Background: between the two wheels on each side of a pool robot, the loop of the track leaves an opening. This cover closes it. Datum: the point midway between the wheel axes, on a plane 1 mm inside the hub caps' outer faces; X along the robot, Y up, Z outward, mm.

Requirements
- Wheels turn at X ±146.5, radius 60.5.
- The track's inner face runs at Y ±60.5, as far out as Z −1, and must not rub.
- Frame shelves at Y ±57 end at Z −13.
- Two frame posts end at Z −15, at X ±50.1, Y 0, with clearance holes for 3.5 mm screws from behind.
- Nothing may stand out beyond the hub caps, Z +1.
- Knocks against pool walls; sun and chlorinated water.
- 60,000 a year, two per robot.

The cover carries no drive load but gets knocked, so I want something tough: unfilled polypropylene, moulded 2.4 mm thick as a shallow tray. Plain polypropylene turns brittle in the sun, so it must be a UV-stabilised grade.

Its height is 117 mm, which leaves 2 mm to the track above and below. The upper and lower edges are bevelled 9 mm back from the face. Arcs of 66 mm radius clear the wheels by about 5 mm. The tray's edge ends at Z −11.5, short of the frame's shelves, so the plate seats only on its two bosses.

These bosses reach back to Z −15 and take the screws from behind, so the face shows none. Both bosses lie on the middle line, and one plate fits either side of the robot.

The face has 23 round dimples, 2 mm deep, in five rows. The wall is carried round behind each, so 1.8 mm remains at its floor.

The part in build123d (millimetres):

```python
"""Side plate."""

import math
from functools import cache
from build123d import *

DRAFT = 0.6
PILOT = {2.9: 2.3, 3.5: 2.8, 4.2: 3.3}  # holes for thread-forming screws
BOSS = {2.9: 6.4, 3.5: 7.6, 4.2: 8.4}
WHEELBASE, AXLE_Z = 293, 68.5
AXLE_Y = WHEELBASE / 2
PLATE_X, PLATE_HALF, PLATE_FLAT, PLATE_BEVEL, PLATE_END, PLATE_ARC_R, PLATE_WALL = 199, 58.5, 46.5, 9, 108, 66, 2.4
DIMPLE_PITCH, DIMPLE_DEPTH = 33.4, 2
DIMPLE_ROWS = [(35, 5, 6), (18.3, 4, 10), (0, 5, 13.5), (-18.3, 4, 10), (-35, 5, 6)]  # height over the axles, count, diameter
PLATE_SCREWS, PLATE_BOSS_X = [(s * 1.5 * DIMPLE_PITCH, AXLE_Z) for s in (1, -1)], 184


def lean(height, draft=DRAFT):
    return abs(height) * math.tan(math.radians(draft))


def mirrored(half):
    return [*half, *((-u, *rest) for u, *rest in reversed(half))]


def cone(d, start, end, at=(0, 0), draft=DRAFT, plane=Plane.XY):
    """A boss or hole along the plane's normal, d across at start and narrowing toward end."""
    base = Plane(plane.from_local_coords((*at, start)), x_dir=plane.x_dir, z_dir=plane.z_dir * math.copysign(1, end - start))
    if not draft:
        return Solid.make_cylinder(d / 2, abs(end - start), base)
    return Solid.make_cone(d / 2, d / 2 - lean(end - start, draft), abs(end - start), base)


def outline(points):
    """A polygon; a third number rounds that corner."""
    with BuildSketch() as sketch:
        with BuildLine():
            Polyline(*(p[:2] for p in points), close=True)
        make_face()
        for p in points:
            if p[2:]:
                fillet(sketch.vertices().sort_by_distance((*p[:2], 0))[0], p[2])
    return sketch.face()


def prism(points, start, end, plane=Plane.XY):
    return Solid.extrude(plane.offset(start) * outline(points), plane.z_dir * (end - start))


def plate_body(inset=0, depth=PLATE_BEVEL + 2.5):
    """The side plate's outside, face on z = 0: bevelled above and below, and cut away round both wheels."""
    section = mirrored([(PLATE_HALF - inset + 0.05, -depth - inset), (PLATE_HALF - inset, -PLATE_BEVEL - inset / 2),
                        (PLATE_FLAT - inset / 3, -inset, 4)])
    with BuildPart() as body:
        add(prism(section, inset - PLATE_END, PLATE_END - inset, Plane.YZ))
        for s in (1, -1):
            add(cone(2 * (PLATE_ARC_R + inset), 0, -20, (s * AXLE_Y, 0), 2), mode=Mode.SUBTRACT)
    return body.part


@cache
def make_side_plate():
    dimples = [((k - (count - 1) / 2) * DIMPLE_PITCH, y, d) for y, count, d in DIMPLE_ROWS for k in range(count)]
    boss = PLATE_BOSS_X - PLATE_X
    with BuildPart() as plate:
        add(plate_body())
        add(plate_body(PLATE_WALL), mode=Mode.SUBTRACT)
        add([cone(d + 3, -PLATE_WALL, -DIMPLE_DEPTH - 1.8, (x, y), 15) for x, y, d in dimples])
        add([cone(d, 0, -DIMPLE_DEPTH, (x, y), 20) for x, y, d in dimples], mode=Mode.SUBTRACT)
        for x, _ in PLATE_SCREWS:
            add(cone(BOSS[3.5], -PLATE_WALL, boss, (x, 0)))
            add(cone(PILOT[3.5], boss, -PLATE_WALL + 0.6, (x, 0)), mode=Mode.SUBTRACT)
    return plate.part


result = make_side_plate()
```
